This is the body of a steering servo; it carries motor, gears and sensor. Datum: body centre, servo underside; x toward the lead.

Covers, 40.5×20.2 R1.3, meet it at z 4.6 and 19.1; spigots 38.9×18.6 and 39.9×18.6, R1.6, 0.8 deep; the upper locates. Four M2 screws: ±17.75, ±7.6.

Motor, x −9.55: Ø17, face z 13.8, boss Ø5.98×0.8, M1.6 screws y ±5.5. Above, on z 15.5, a bridge: boss Ø5.98, flange Ø16.

Gear pin Ø2, x −0.25: foot z 14.1, 90 N; hub on z 15.7, wheel Ø16.3 from z 15.8.

Shaft, x 10.75: bearing bore Ø5, 3 wide, on z 17, 170 N; wheel Ø17.1. Below, sensor: seat z 13.1, 9.4 square, boss Ø5×1, shaft Ø3, M1.6 screws y ±6.4.

Lead opening 5.6×2.8, z 4.3. Car: M3 screws, 48×10, grommets; hole 41×21. Motor heat leaves here. 10,000 yearly.

Three gear axes must agree within hundredths and the motor must shed heat, so this is one piece of 6061-T6, milled and anodised. A deck divides it. Pin seat, bearing post, the deck's Ø6 hole and the upper recess are cut from above in one set-up.

- The motor bore is Ø17.2, 0.1 mm round the can, for heat. One Ø6 hole through the deck centres motor and bridge.
- The gear well has 8.7 mm radius, 0.15 clear of the shaft's wheel.
- The pin stands in a blind Ø2.01 seat, inside a raised Ø3.6 face that carries the hub.
- The bearing sits on a hollow Ø4.99 post, bored 3.3 for the sensor's shaft. 170 N at 1.5 mm bends it with 26 MPa. Its shoulder is cut back 0.27 clear of the first wheel.
- The ears are 2.3 thick and flush with the top, where they back the 0.28 mm rim at each end of the upper recess. Their Ø4.4 holes are open to the ends by 2.6 mm slots.

CAD program (CadQuery, mm):

```python
"""Middle case."""

import cadquery as cq

CASE_L, CASE_W, CASE_R = 40.5, 20.2, 1.3
LOWER_SEAM, UPPER_SEAM, SHOULDER_Z = 4.6, 19.1, 24.4
EDGE_BREAK = 0.15
EAR_SPAN, EAR_T, EAR_FILLET = 54, 2.3, 0.3
MOUNT_X, MOUNT_Y, MOUNT_D, MOUNT_SLOT = 49, 10, 4.4, 2.6  # through its grommets it takes the 48 x 10 mount of a standard-size servo
OUTPUT_X = 10.75
LAST_CENTRES, TRAIN_CENTRES = 11, 9.3
CENTRE_X = OUTPUT_X - LAST_CENTRES
MOTOR_X = CENTRE_X - TRAIN_CENTRES
SLIP = 0.01
LEAD_IN = 0.3
SPIGOT_W = 18.6
SPIGOT_R = 1.6
UPPER_SPIGOT_L, LOWER_SPIGOT_L = 39.9, 38.9
UPPER_PLAY, LOWER_PLAY, RECESS_DEPTH = 0.04, 0.15, 0.9
SCREW_X, SCREW_Y = 35.5, 15.2  # four M2 x 20 from below
SCREW_HOLE_D = 2.2
SMALL_SCREW_D, SMALL_HOLE_D = 1.6, 1.8
ROOM_R, SENSOR_ROOM_W, END_WALL = 8.6, 18.2, 1.5
POST_R = 2.1
ROOM_CORNER = 2.1
MOTOR_BORE_D, MOTOR_WALL = 17.2, 1.0
POT_SEAT_Z, MOTOR_SEAT_Z, DECK_Z = 13.1, 13.8, 15.5
FIRST_WHEEL_ROOM_R = 8.4
THRUST_D, THRUST_H = 3.6, 0.2
JOURNAL_SHOULDER_D, JOURNAL_BORE_D = 6.4, 3.3
OUTPUT_ROOM_R = 8.7
WELL_R = OUTPUT_ROOM_R  # the output wheel's tips clear the rim of the well as they clear the cover
PIN_D = 2
FIRST_Z = DECK_Z + THRUST_H
LOWER_BEARING = (5, 11, 3)
CENTRE_PIN_L = 11
PIN_TOP_Z = 25.1
PIN_SEAT_D = PIN_D + SLIP
CENTRE_SEAT_Z = PIN_TOP_Z - CENTRE_PIN_L
OUTPUT_Z = 17
MOTOR_BOSS_D = 6
MOTOR_SCREW_PITCH = 11
POT_SCREW_PITCH = 12.8
POT_PILOT_D = 5.05
POT_PILOT_H = 1.2
BOOT_Z = 4.3
NOTCH_W = 5.6
NOTCH_H = 2.8
CASE_SCREWS = [(sx * SCREW_X / 2, sy * SCREW_Y / 2) for sx, sy in ((1, 1), (-1, 1), (-1, -1), (1, -1))]
MOUNT_HOLES = [(sx * MOUNT_X / 2, sy * MOUNT_Y / 2) for sx, sy in ((1, 1), (-1, 1), (-1, -1), (1, -1))]
MOTOR_SCREWS = [(MOTOR_X, side * MOTOR_SCREW_PITCH / 2) for side in (1, -1)]
POT_SCREWS = [(OUTPUT_X, side * POT_SCREW_PITCH / 2) for side in (1, -1)]


def level(z):
    return cq.Workplane("XY", origin=(0, 0, z))


def case_outline():
    return cq.Sketch().rect(CASE_L, CASE_W).vertices().fillet(CASE_R).reset()


def ear_outline():
    return (
        cq.Sketch()
        .rect(EAR_SPAN, CASE_W)
        .vertices()
        .fillet(CASE_R)
        .reset()
        .push(MOUNT_HOLES)
        .circle(MOUNT_D / 2, mode="s")
        .reset()
        .rarray(EAR_SPAN, MOUNT_Y, 2, 2)
        .rect(EAR_SPAN - MOUNT_X, MOUNT_SLOT, mode="s")
        .reset()
    )


def spigot_outline(length, play=0):
    return cq.Sketch().rect(length + play, SPIGOT_W + play).vertices().fillet(SPIGOT_R).reset()


def sensor_room_outline():
    """The room in the middle case beside the motor's wall."""
    end_x = CASE_L / 2 - END_WALL
    return (
        cq.Sketch()
        .push([((MOTOR_X + end_x) / 2, 0)])
        .rect(end_x - MOTOR_X, SENSOR_ROOM_W)
        .reset()
        .push([(MOTOR_X, 0)])
        .circle(MOTOR_BORE_D / 2 + MOTOR_WALL, mode="s")
        .reset()
        .push(CASE_SCREWS[::3])
        .circle(POST_R, mode="s")
        .reset()
        .vertices()
        .filter(lambda v: abs(v.Center().y) > ROOM_R / 2)
        .fillet(ROOM_CORNER)
        .reset()
    )


def cylinder(x, z, d, height):
    return level(z).center(x, 0).circle(d / 2).extrude(height)


def journal_shoulder():
    """The shoulder under the lower bearing, cut back for the first wheel."""
    height = OUTPUT_Z - DECK_Z
    return cylinder(OUTPUT_X, DECK_Z, JOURNAL_SHOULDER_D, height).cut(
        cylinder(CENTRE_X, DECK_Z, 2 * FIRST_WHEEL_ROOM_R, height)
    )


def mouth(x, z, d, size, way):
    """The cone that chamfers a bore at height z; way is 1 where the bore runs upward, -1 where it runs downward."""
    return cq.Workplane(
        obj=cq.Solid.makeCone(d / 2 + size, d / 2, size, cq.Vector(x, 0, z), cq.Vector(0, 0, way))
    )


bore, _, width = LOWER_BEARING
ear_z = UPPER_SEAM - EAR_T

# body and ears, with a fillet under each ear
case = (
    level(LOWER_SEAM)
    .placeSketch(case_outline())
    .extrude(ear_z - LOWER_SEAM)
    .union(level(ear_z).box(EAR_SPAN + 2, CASE_W + 2, EAR_T, centered=(True, True, False)))
    .edges(
        cq.selectors.BoxSelector(
            (-MOUNT_X / 2, -CASE_W / 2 - 0.01, ear_z - 0.01),
            (MOUNT_X / 2, CASE_W / 2 + 0.01, ear_z + 0.01),
        )
    )
    .fillet(EAR_FILLET)
    .intersect(level(0).placeSketch(ear_outline()).extrude(UPPER_SEAM))
    .faces(">Z")
    .edges()
    .chamfer(EDGE_BREAK)
)

# from above: recess for the gear cover, gear well, thrust face and bearing journal
case = (
    case.cut(level(UPPER_SEAM).placeSketch(spigot_outline(UPPER_SPIGOT_L, UPPER_PLAY)).extrude(-RECESS_DEPTH))
    .cut(
        level(DECK_Z)
        .center((MOTOR_X + OUTPUT_X) / 2, 0)
        .slot2D(OUTPUT_X - MOTOR_X + 2 * WELL_R, 2 * WELL_R)
        .extrude(UPPER_SEAM)
    )
    .union(cylinder(CENTRE_X, DECK_Z, THRUST_D, THRUST_H))
    .union(journal_shoulder())
    .union(cylinder(OUTPUT_X, OUTPUT_Z, bore - SLIP, width - 0.1))
    .faces(">Z")
    .edges()
    .chamfer(LEAD_IN)
    .cut(cylinder(CENTRE_X, CENTRE_SEAT_Z, PIN_SEAT_D, FIRST_Z - CENTRE_SEAT_Z))  # blind seat of the centre pin
    .cut(mouth(CENTRE_X, FIRST_Z, PIN_SEAT_D, EDGE_BREAK, -1))
)

# from below: recess for the bottom cover, motor bore, sensor room and notch for the boot
case = (
    case.cut(level(LOWER_SEAM).placeSketch(spigot_outline(LOWER_SPIGOT_L, LOWER_PLAY)).extrude(RECESS_DEPTH))
    .cut(level(0).placeSketch(sensor_room_outline()).extrude(POT_SEAT_Z))
    .cut(cylinder(MOTOR_X, 0, MOTOR_BORE_D, MOTOR_SEAT_Z))
    .cut(cylinder(MOTOR_X, 0, MOTOR_BOSS_D, DECK_Z))
    .cut(cylinder(OUTPUT_X, 0, POT_PILOT_D, POT_SEAT_Z + POT_PILOT_H))
    .cut(cylinder(OUTPUT_X, 0, JOURNAL_BORE_D, SHOULDER_Z))
)
for x, z, d in ((MOTOR_X, LOWER_SEAM + RECESS_DEPTH, MOTOR_BORE_D), (MOTOR_X, MOTOR_SEAT_Z, MOTOR_BOSS_D), (OUTPUT_X, POT_SEAT_Z, POT_PILOT_D)):
    case = case.cut(mouth(x, z, d, LEAD_IN, 1))
case = case.cut(level(BOOT_Z).center(CASE_L / 2, 0).box(4 * END_WALL, NOTCH_W, NOTCH_H))

# screw holes
for places, d in ((CASE_SCREWS, SCREW_HOLE_D), (MOTOR_SCREWS, SMALL_HOLE_D), (POT_SCREWS, SMALL_SCREW_D)):
    case = case.cut(level(0).pushPoints(places).circle(d / 2).extrude(UPPER_SEAM))

result = case
```
